We need the upright at each side of a chest's front frame, one design for left and right. Distances are from its outer edge and from mid-height.

- It stands between two rails 220 mm apart. The lower rail is 50 mm high, and the border should look even.
- Each rail has two 6 mm dowels standing 23 mm out, 12.5 and 29.5 mm from the outer edge, 8 mm from the rear face.
- A 5 mm sheet fills the frame, flush behind. It laps 7.5 mm over this part and is cut to suit it.
- Behind it stands the chest's end wall. Its cams take 6 mm bolts with 11 mm of wood thread, 9 mm from the outer edge, 70 mm above and below the middle. A 6 mm dowel reaches 12 mm forwards at the middle.
- A sitter on the corner brings 1000 N down through it.
- Quantity: 12,000 a year, glued into the frame at the factory.

One design can serve both sides if it works upside down, so every hole is placed evenly about mid-height. Turned half round, the left stile is the right one.

It is 16 mm MDF, 49 × 220 mm, close to the lower rail's 50 mm. A rebate 8 mm wide and 5 mm deep runs along the rear of the inner edge. It holds the sheet flush, with 0.5 mm to spare beside the lap. At the weakest section, through the middle dowel's hole, 1000 N gives 1000/(49 × 16 − 8 × 5 − 6 × 12.5) = 1.5 MPa.

The end holes for the dowels are 24 mm deep. They finish 16 mm before the bolt holes' centres, so the two sets don't meet. Bolt and dowel holes in the rear face stop at 12.5 mm and leave the front unbroken. Sawing, a rebate cut and boring make the piece; the front edges are eased to 1.5 mm.

The model, in FreeCAD:

```python
"""Front stile, drawn as the left one, lying on its rear face.

x runs inwards from mid-width, so the outer edge is at -FRONT_STILE / 2;
y runs up from mid-height, and z forwards from the rear face.
"""

import FreeCAD as App
import Part
from FreeCAD import Vector

T = 16                              # painted MDF
EASE = 1.5                          # radius on the edges that show
HANDS = LEFT, RIGHT = -1, 1
FRONT_W = 972
CHEST_W = 970
FRONT_STILE, FRONT_FIELD_H = 49, 220
BEAD_T = 5                          # thickness
REBATE_W = 8                        # behind the front frame
BOLT_PILOT = 5
DOWEL_D, DOWEL_L, DOWEL_IN = 6, 35, 12
SHALLOW, DEEP = DOWEL_IN + 0.5, DOWEL_L - DOWEL_IN + 1      # holes for a dowel's two ends
FRONT_CAM_ZS = (-70, 70)
FRAME_DOWEL_XS = (-12, 5)

WALL_X = CHEST_W / 2 - T / 2
STILE_X = (FRONT_W - FRONT_STILE) / 2
JOINT_X = LEFT * (WALL_X - STILE_X)     # the chest's wall, seen from the middle of the stile

# A rectangular board with eased edges on the show face
stile = Part.makeBox(FRONT_STILE, FRONT_FIELD_H, T,
                     Vector(-FRONT_STILE / 2, -FRONT_FIELD_H / 2, 0))
show_face = max(stile.Faces, key=lambda f: f.CenterOfMass.z)
stile = stile.makeFillet(EASE, show_face.Edges)

# A rebate for the front beadboard, from behind
rebate = Part.makeBox(REBATE_W, FRONT_FIELD_H, BEAD_T,
                      Vector(FRONT_STILE / 2 - REBATE_W, -FRONT_FIELD_H / 2, 0))
stile = stile.cut(rebate)

# Frame dowels, in both ends
for s in HANDS:
    for x in FRAME_DOWEL_XS:
        frame_dowel = Part.makeCylinder(DOWEL_D / 2, DEEP,
                                        Vector(x, s * FRONT_FIELD_H / 2, T / 2),
                                        Vector(0, -s, 0))
        stile = stile.cut(frame_dowel)

# Dowel and cam bolts to the chest's wall, from behind
front_dowel = Part.makeCylinder(DOWEL_D / 2, SHALLOW, Vector(JOINT_X, 0, 0))
stile = stile.cut(front_dowel)
for z in FRONT_CAM_ZS:
    front_cam = Part.makeCylinder(BOLT_PILOT / 2, SHALLOW, Vector(JOINT_X, z, 0))
    stile = stile.cut(front_cam)

result = stile
Part.show(result)
```
